An optical encoder at the rear of a small actuator needs a carrier, in an aluminium housing that has no threads for it. From the housing's shoulder rearwards, its seat is 43 mm across and 1.5 mm deep, and the carrier must stand about 1 mm proud to centre a cover bored 43.1 mm, 1.1 mm deep. It carries a 4 mm lamp 11 mm from the axis at 0°, three posts with 3 mm feet on a 35 mm circle from 0°, and a 1.5 mm pin at 90°, 20.2 mm out, that reaches forward into the stator and sets the angle; a 15 mm hub turns at its centre, and fourteen thin cores pass at 180°, 21.5 to 22.9 mm from the axis and within 8 mm of the centre line. The yearly number is 3,000.

A plain disc, 2.5 mm thick, does all of this. It is turned from 6061-T6, which matches the aluminium housing in thermal expansion, so the press fit keeps its grip as the motor warms.

The rim is 43.05 mm with a tolerance of -0.02 mm, because this fit alone holds the disc. The front 1.5 mm sit in the housing and the last 1 mm guides the cover.

The central hole is 16 mm and clears the hub by 0.5 mm a side; 1 mm of metal remains between it and the lamp's hole. A flat 19.5 mm from the axis opens the way for the cores.

The flat and the holes for lamp and posts are milled in one setting, since they place the lamp and the board to each other. The hole for the pin is drilled in a jig.

The part in CadQuery (millimetres):

```python
"""Encoder base. z runs rearwards from the actuator's output face; the housing's shoulder lies at z = 37."""

import cadquery as cq

EDGE = 0.3  # lead-in chamfer
WIDE_PRESS = 0.05
BASE_D, BASE_Z = 43, 37  # seat of the encoder base
KEY_D = 1.5
KEY_R = 20.2
BASE_KEY_ANGLE = 90
BASE_T, BASE_HOLE_D, BASE_FLAT_X = 2.5, 16, -19.5
TRACK_R, LAMP_D = 11, 4
SPACERS = 3
SPACER_PCD = 35
SPACER_PILOT_D = 3

ring = (
    cq.Workplane("XY", origin=(0, 0, BASE_Z))
    .circle((BASE_D + WIDE_PRESS) / 2)
    .circle(BASE_HOLE_D / 2)
    .extrude(BASE_T)
    .edges("%CIRCLE")
    .edges(cq.selectors.RadiusNthSelector(-1))
    .chamfer(EDGE)
    .edges("%CIRCLE")
    .edges(cq.selectors.RadiusNthSelector(0))
    .chamfer(0.2)
)

flat = (
    cq.Workplane("YZ", origin=(BASE_FLAT_X, 0, BASE_Z))
    .rect(2 * BASE_D, 4 * BASE_T)
    .extrude(-BASE_D)
)

base = (
    ring.cut(flat)
    .faces(">Z")
    .workplane(origin=(0, 0, 0))
    .pushPoints([(TRACK_R, 0)])
    .hole(LAMP_D)
    .polarArray(SPACER_PCD / 2, 0, 360, SPACERS)
    .hole(SPACER_PILOT_D)
    .polarArray(KEY_R, BASE_KEY_ANGLE, 360, 1)
    .hole(KEY_D)
)

result = base
```
